- A small housing on the front of a robot's mast, for a camera that watches the floor ahead.
- Datum: the mast's front face at its top edge; heights up, depths forward, mm.
- Mast: flat, 60 wide with 7 mm corner rounds. A collar carries its face on up to 7 above the datum.
- Lead: comes out of an open notch, 10 wide, centred 3.8 below the top edge.
- Camera: 9 x 7 x 3.2, with a lens 3.6 across and 1 proud. It is glued in and must look forward, 35 to 40° below level.
- Room: the screen's tilt axis lies 28 above and 8 behind the datum, and its lower edge sweeps a radius of 21 about it. No more than 20 forward.
- Load: a brush from a hand or a cloth.
- 600 a year, indoors.

The camera's aim sets the shape. An underside that rises 18 mm over 14 mm of depth faces 38° below level, so the camera can be glued flat against its inside.

The housing is moulded in ABS with 2 mm walls, and a roof that thickens from 1.6 mm at the mast to 2.7 mm at the lip. It is 40 mm wide, within the flat of the mast, and reaches from 12.5 mm below the datum to a front lip 9.5 mm above it. Behind the lip the roof drops to about 7 mm, which keeps it more than 1 mm outside the screen's sweep.

The back is open. It covers the lead's notch and is glued to the mast, so no screw shows.

The 6.5 mm eye runs straight back, not square to the slope. The mould's front half can then form it on its way out, without a slide. The lower tip ends in a 1.2 mm land, since a knife edge would fill badly and chip. The side edges of the sloping underside have 3 mm rounds.

The model, in CadQuery:

```python
"""Camera chin.

The origin lies on the mast's front face, 14 below the datum, and -y is forward.
TILT_Z and CHIN_Z are heights above the floor, where the datum is at 900.
"""

import cadquery as cq
from math import atan2, cos, degrees, radians, tan

SHUT_OFF = 4
TILT_Z = 928
COLLAR_SILL = -21
CHIN_W, CHIN_DEPTH, CHIN_Z, CHIN_WALL, CHIN_EYE = 40, 14, (886, 904, 909.5), 2, 6.5
CHIN_ROUND = 3
CHIN_LAND = 1.2  # in place of a sharp tip
CHIN_SLOPE = degrees(atan2(CHIN_Z[1] - CHIN_Z[0], CHIN_DEPTH))
CHIN_SILL = TILT_Z + COLLAR_SILL - CHIN_Z[0]
CHIN_RISE = (CHIN_DEPTH - CHIN_WALL) * tan(radians(SHUT_OFF))
CHIN_ROOF = [(0, CHIN_SILL - CHIN_RISE / 2), (CHIN_WALL - CHIN_DEPTH, CHIN_SILL + CHIN_RISE / 2)]  # from the mast to the lip, under the head
CHIN_MIDDLE = (-CHIN_DEPTH / 2, (CHIN_Z[1] - CHIN_Z[0]) / 2)


def chin_body(inset=0):
    """Drawn from where its underside would meet the mast's face, were it not for the land; with inset, the room inside."""
    top, front = CHIN_Z[2] - CHIN_Z[0], inset - CHIN_DEPTH
    tip = inset / cos(radians(CHIN_SLOPE))
    knee = tip - front * tan(radians(CHIN_SLOPE))
    upper = [(0, CHIN_SILL - inset)] if inset else [*CHIN_ROOF, (front + CHIN_WALL, top), (front, top)]
    land = CHIN_LAND * tan(radians(CHIN_SLOPE))
    lower = [(0, tip)] if inset else [(-CHIN_LAND, land), (0, land)]
    half, lean = CHIN_W / 2 - inset, 20 * tan(radians(1.5))
    plan = (
        cq.Workplane("XY")
        .workplane(offset=-1)
        .polyline([(half, 0), (-half, 0), (lean - half, -20), (half - lean, -20)])
        .close()
        .extrude(40)
    )
    return (
        cq.Workplane("YZ")
        .polyline([*lower, *upper, (front, knee)])
        .close()
        .extrude(CHIN_W, both=True)
        .intersect(plan)
        .edges()
        .filter(lambda edge: abs(edge.tangentAt(0).y) > 0.3 and abs(edge.tangentAt(0).z) > 0.3)
        .fillet(CHIN_ROUND - inset)
    )


def chin_eye():
    return cq.Workplane(
        obj=cq.Solid.makeCone(
            CHIN_EYE / 2 + 0.3,
            CHIN_EYE / 2,
            17,
            cq.Vector(0, -17, CHIN_MIDDLE[1] + 0.5),
            cq.Vector(0, 1, 0),
        )
    )


result = chin_body().cut(chin_body(CHIN_WALL)).cut(chin_eye())
```
